Three pins deep inside a machine's turret are greased from outside through thin lines. This block is where the grease gun meets them.

- It stands on the turret's steel base plate. The sheet cover's inner face is 1 mm outside the plate's edge.
- The cover has three 18 mm holes, 30 mm apart in a row, 26 mm above the plate.
- Behind each hole comes a flush nipple, M10 × 1.5, with 6.5 mm of thread and a 3 mm head, which must stay inside the cover.
- On the inner side each line has an adapter, M10 × 1.5, with 7 mm of thread and 13 mm flats.
- It takes the push of the gun, and grease pressure.
- 100 a year.

One straight threaded hole can serve both fittings, as they have the same thread. Together they take 13.5 mm, so a 19 mm plate keeps them 5.5 mm apart with grease between, and no cross-drilling is needed.

The block is S355, 90 mm long and 41 high, laser-cut and then drilled and tapped right through at 30 mm pitch. That leaves 15 mm from the outer holes to the ends and from all three to the top. The 13 mm flats of neighbouring adapters have 17 mm between them for a spanner.

It is welded upright, 4 mm in from the plate's edge, which gives the bead a place and keeps the nipples' heads 2 mm behind the cover. Three separate bosses would each have to be lined up with a hole; here the pitch is cut in.

The part in build123d (millimetres):

```python
"""Grease block. Stands at the turret plate's edge; each hole has a nipple in its outer end and a line on its inner one.

x runs forward from the turret's axis; y is the height over the ground, with the plate's top at TURRET_FLOOR; z runs inward from the block's outer face.
"""

import math
from collections import namedtuple
from build123d import *

Lug = namedtuple("Lug", "centre radius")
Adapter = namedtuple("Adapter", "thread stud flats body reach bore")
T16 = 15.88
T19 = 19.05
GREASE_ADAPTER = Adapter(10, 7, 13, 8, 18, 3)
TURRET_Z = 620
TURRET_FLOOR = TURRET_Z + T16
TURRET_SCREW_Z = 662
GREASE_X = (-210, -180, -150)


def outline(nodes):
    """The face inside corners, rounded corners and lugs, joined by tangent lines."""
    circles = [(Vector(n.centre), n.radius) if isinstance(n, Lug) else (Vector(n[:2]), 0) for n in nodes]
    tangents = []
    for (a, ra), (b, rb) in zip(circles, circles[1:] + circles[:1]):
        way = (b - a).normalized().rotate(Axis.Z, -math.degrees(math.asin((rb - ra) / (b - a).length)))
        out = Vector(way.Y, -way.X)
        tangents.append((a + out * ra, b + out * rb, way))
    turns = []
    for k, node in enumerate(nodes):
        (_, arrive, before), (leave, _, after) = tangents[k - 1], tangents[k]
        if isinstance(node, Lug):
            sweep = math.degrees(math.atan2(before.cross(after).Z, before.dot(after))) % 360
            turns.append((arrive, circles[k][0] + (arrive - circles[k][0]).rotate(Axis.Z, sweep / 2), leave))
        elif len(node) == 3:
            half = math.radians(before.get_angle(after)) / 2
            run = node[2] * math.tan(half)
            turns.append((arrive - before * run, arrive + (after - before).normalized() * node[2] * (1 / math.cos(half) - 1), arrive + after * run))
        else:
            turns.append((arrive,))
    edges = []
    for turn, following in zip(turns, turns[1:] + turns[:1]):
        if len(turn) == 3:
            edges.append(Edge.make_three_point_arc(*turn))
        edges.append(Edge.make_line(turn[-1], following[0]))
    face = Face(Wire(edges))
    return face if face.normal_at().Z > 0 else -face


def pad(face, start, end, plane=Plane.XY, mode=Mode.ADD):
    """Extrudes a face between two heights over a plane."""
    extrude(plane.offset(start) * face, amount=end - start, dir=plane.z_dir, mode=mode)


def rounds(d, start, end, at=((0, 0),), plane=Plane.XY, mode=Mode.ADD):
    """Round bosses between two heights over a plane."""
    with BuildSketch() as circles:
        with Locations(*at):
            Circle(d / 2)
    pad(circles.sketch, start, end, plane, mode)


def holes(d, at=((0, 0),), start=-2000, end=2000, plane=Plane.XY):
    """Holes square to a plane, right through unless two heights are given."""
    rounds(d, start, end, at, plane, Mode.SUBTRACT)


def window(x, y, radius=0):
    """A rectangle from x[0] to x[1] and from y[0] to y[1]."""
    return outline([(x[i], y[j]) + ((radius,) if radius else ()) for i, j in ((0, 0), (1, 0), (1, 1), (0, 1))])


def block(x, y, z, radius=0, mode=Mode.ADD):
    pad(window(x, y, radius), *z, mode=mode)


with BuildPart() as bar:
    block((GREASE_X[0] - 15, GREASE_X[-1] + 15), (TURRET_FLOOR, TURRET_SCREW_Z + 15), (0, T19))
    holes(GREASE_ADAPTER.thread, [(x, TURRET_SCREW_Z) for x in GREASE_X])

result = bar.part
```
